- Joins a centrifuge motor to its three rubber mounts. Datum: motor axis, angles from +x; mm.
- Motor above: foot 57 across, three M4 holes 7 deep at radius 21, at 0, 120 and 240 degrees. An 8 mm shaft tail stands 2 out of the foot.
- Mounts below: 15 across, M4 holes 4 deep at radius 39, at 60, 180 and 300 degrees; each has a stiffness of 130 N/mm.
- Three guard posts, 7 across flats, pass through this level at radius 38, at 0, 120 and 240 degrees. The motor must sway without touching them.
- Cooling air rises round the motor.
- Load: 10 N turning at up to 14,500 rpm, 42 above the motor's foot. The part must be much stiffer than the mounts.
- Dry, indoors, up to 40 °C room air; 3,000 a year.

Stiffness and the posts decide this piece. A full disc out to the mounts would hit the posts, so a 57 mm disc carries three arms, 15 mm wide, that run between them. That leaves more than 5 mm to each post and lets air past.

In 2.66 mm steel, an arm taken as 18 mm long has 3 × 205,000 × 23.5 / 18³ = 2,500 N/mm, nearly twenty times a mount's stiffness. The rotating load puts about 8 N on a mount, which bends the arm at 8 × 18 / 17.7 = 8 MPa.

The outline and all holes are laser-cut in one go, so the piece needs no tool and no bend. The inner corners have 4 mm radii. Six 4.5 mm holes take M4 screws, and a 24 mm hole clears the shaft's tail. Tumbling removes the burrs and zinc plating protects the steel.

CAD program (OpenSCAD, mm):

```openscad
// Motor plate.

$fn = 96;

CLEAR = 4.5;  // M4
MOUNT_R = 39;
MOTOR_PLATE_T = 2.66;
MOTOR_D = 57;
MOTOR_HOLES_R = 21;
eps = 0.01;

function polar(radius, start, count = 3) =
    [for (i = [0 : count - 1]) let (a = start + i * 360 / count) radius * [cos(a), sin(a)]];

MOUNTS = polar(MOUNT_R, 60);
MOTOR_SCREWS = polar(MOTOR_HOLES_R, 0);

module outline() {
    // Round the inner corners between the arms and the disc
    offset(r = -4) offset(delta = 4) {
        circle(d = MOTOR_D);
        for (p = MOUNTS)
            hull() {
                circle(d = 15);
                translate(p) circle(d = 15);
            }
    }
}

difference() {
    linear_extrude(MOTOR_PLATE_T) outline();
    translate([0, 0, -eps]) cylinder(r = 12, h = MOTOR_PLATE_T + 2 * eps);
    for (p = concat(MOUNTS, MOTOR_SCREWS))
        translate([p.x, p.y, -eps]) cylinder(d = CLEAR, h = MOTOR_PLATE_T + 2 * eps);
}
```
